- Moving platform of a delta 3D printer. It joins six rods to the hot end and holds two fans.
- Datum: centre of the plane through the six ball centres; z up, y rearward.
- Balls: in three directions (30° forward of left, 30° forward of right, and rearward), 32 out and 23 to each side. Their M4 studs seat 9 below the ball centres.
- Hot end on the z axis: neck 16 across, fins 22.3 across from z = -16 to -42, heater block (240 °C) from -44 to -56, with its front face 4.5 forward of the axis, nozzle tip at -61.7.
- A clamp plate for the hot end sits at z = -9, with 2.9 mm thread-forming screws at (±13, -3) and (±13, 7.5).
- Fans: 30 square, holes 24 apart. One cools the fins, one the fresh print.
- Four thin leads pass upward.
- Each magnetic rod pulls with at least 15 N. Low mass matters. Needed: 4 a year.

Platform, fin duct and print-fan frame would be three pieces and several screws if they were machined. Printed, they are one light piece, with no tool to pay for. ABS stands the warmth near bed and heater better than PLA.

The platform is a six-sided plate 7 thick, with its corners just outside the balls. Six 5 mm holes take brass inserts, since stud threads in plastic would creep under the magnets' steady pull.

The neck has an 18 mm hole. Below it a block surrounds the fins with a 24.3 bore, 1 clear all round, and a passage straight through, which leads the side fan's air across the fins. The passage is open below, and the fan hangs 8 lower than the block, so some air escapes toward the heater. The block ends at z = -38, 6 above the heater.

The print fan's frame leans 40°, since the heater stands in the way of a flatter jet: at 30° the middle of the jet strikes even a bare heater's front face 3 above its underside, and only about a third of the jet passes beneath to the fresh layer. At 40° the middle of the jet passes just under the heater and its sock, and meets the fresh layer about 2 in front of the nozzle's tip; about 55% of the jet goes beneath. So that the fan does not chill the nozzle, the heater block (16 x 20 x 11.5) must wear a silicone sock before the head is run. The sock is asked of the hot end's designer, at most 1.5 thick, since a thicker one takes more of the jet. Four 5 mm holes pass the leads.

It is printed on its flat top.

The model, in CadQuery:

```python
"""Effector."""

import math
import cadquery as cq


def sin(angle):
    return math.sin(math.radians(angle))


def cos(angle):
    return math.cos(math.radians(angle))


pilot = {2: 1.6, 2.9: 2.3, 3.5: 2.8, 4.8: 3.8}  # for thread-forming screws
tower_angles = (210, 330, 90)
rod_pitch = 46
ball_h = 9
effector_r = 32
effector_t, effector_rim = 7, 7
collar_d = 16
groove_h = 6
sink_d = 22.3
sink_l = 42.7
collar_t = groove_h - 0.1
hot_end_z = -ball_h + collar_t + 3.7
collar_screw_x = 13
head_wire_ways = {"heater": (-21, 13), "thermistor": (-21, -12), "sink fan": (20, 11), "part fan": (21, -20)}
small_fan_w = 30
small_fan_pitch = 24
shroud_x = 15
sink_fan = cq.Plane(origin=(shroud_x, 0, -31.5), xDir=(0, 1, 0), normal=(1, 0, 0))
part_fan = cq.Plane(origin=(0, -33, -36), xDir=(1, 0, 0), normal=(0, -cos(40), sin(40)))  # the middle of its jet passes under the heater's sock


def block(x, y, z):
    """A box between pairs of coordinates."""
    return cq.Workplane("XY", origin=(x[0], y[0], z[0])).box(x[1] - x[0], y[1] - y[0], z[1] - z[0], centered=False)


def holes(d, depth, plane, points):
    """Holes that go in from points on the plane, against its normal."""
    return cq.Workplane(plane).pushPoints(points).circle(d / 2).extrude(-depth)


def turned(angle, x, y):
    """A point in plan, turned about the z axis."""
    return (x * cos(angle) - y * sin(angle), x * sin(angle) + y * cos(angle))


effector_studs = [turned(angle, effector_r, side * rod_pitch / 2) for angle in tower_angles for side in (-1, 1)]
collar_screws = [(side * collar_screw_x, y) for side in (-1, 1) for y in (-3, 7.5)]
sink_fan_screws = [(side * small_fan_pitch / 2, small_fan_pitch / 2) for side in (-1, 1)]
part_fan_screws = [(side * small_fan_pitch / 2, -small_fan_pitch / 2) for side in (-1, 1)]


def make_effector():
    """Six balls round the hot end, with a shroud for the heat sink's fan and a frame for the fan that cools the print."""
    top, under, shroud_y, frame_t = -ball_h, -ball_h - effector_t, 16, 6
    rim = [turned(angle, effector_r + effector_rim, side * (rod_pitch / 2 + 4)) for angle in sorted(tower_angles) for side in (-1, 1)]
    frame_top = part_fan.toWorldCoords((0, small_fan_w / 2, 0))
    frame_back = part_fan.toWorldCoords((0, small_fan_w / 2, -frame_t))
    top_plane = cq.Plane(origin=(0, 0, top), xDir=(1, 0, 0), normal=(0, 0, 1))

    plate = cq.Workplane("XY", origin=(0, 0, under)).polyline(rim).close().extrude(effector_t).edges("|Z").fillet(effector_rim - 1)
    shroud = block((-shroud_x, shroud_x), (-shroud_y, shroud_y), (hot_end_z - sink_l + 4, under))
    frame = cq.Workplane(part_fan).rect(small_fan_w, small_fan_w).circle(small_fan_w / 2 - 2).extrude(-frame_t)
    bracket = (
        cq.Workplane("YZ", origin=(-small_fan_w / 2, 0, 0))
        .polyline([(frame_top.y, frame_top.z), (frame_back.y, frame_back.z), (-shroud_y, frame_back.z), (-shroud_y, under), (frame_top.y, under)])
        .close()
        .extrude(small_fan_w)
    )
    air_way = block((-shroud_x, shroud_x), (-sink_d / 2 + 1.5, sink_d / 2 - 1.5), (hot_end_z - sink_l, under - 6))
    sink = cq.Workplane("XY", origin=(0, 0, hot_end_z - sink_l)).circle(sink_d / 2 + 1).extrude(under + 1 - hot_end_z + sink_l)

    return (
        plate.union(shroud)
        .union(frame)
        .union(bracket)
        .cut(air_way)
        .cut(sink)
        .cut(holes(collar_d + 2, effector_t, top_plane, [(0, 0)]))
        .cut(holes(5, effector_t, top_plane, effector_studs))
        .cut(holes(5, effector_t, top_plane, list(head_wire_ways.values())))
        .cut(holes(pilot[2.9], 8.5, top_plane, collar_screws))
        .cut(holes(pilot[2.9], 7.5, sink_fan, sink_fan_screws))
        .cut(holes(pilot[2.9], frame_t, part_fan, part_fan_screws))
    )


result = make_effector()
```
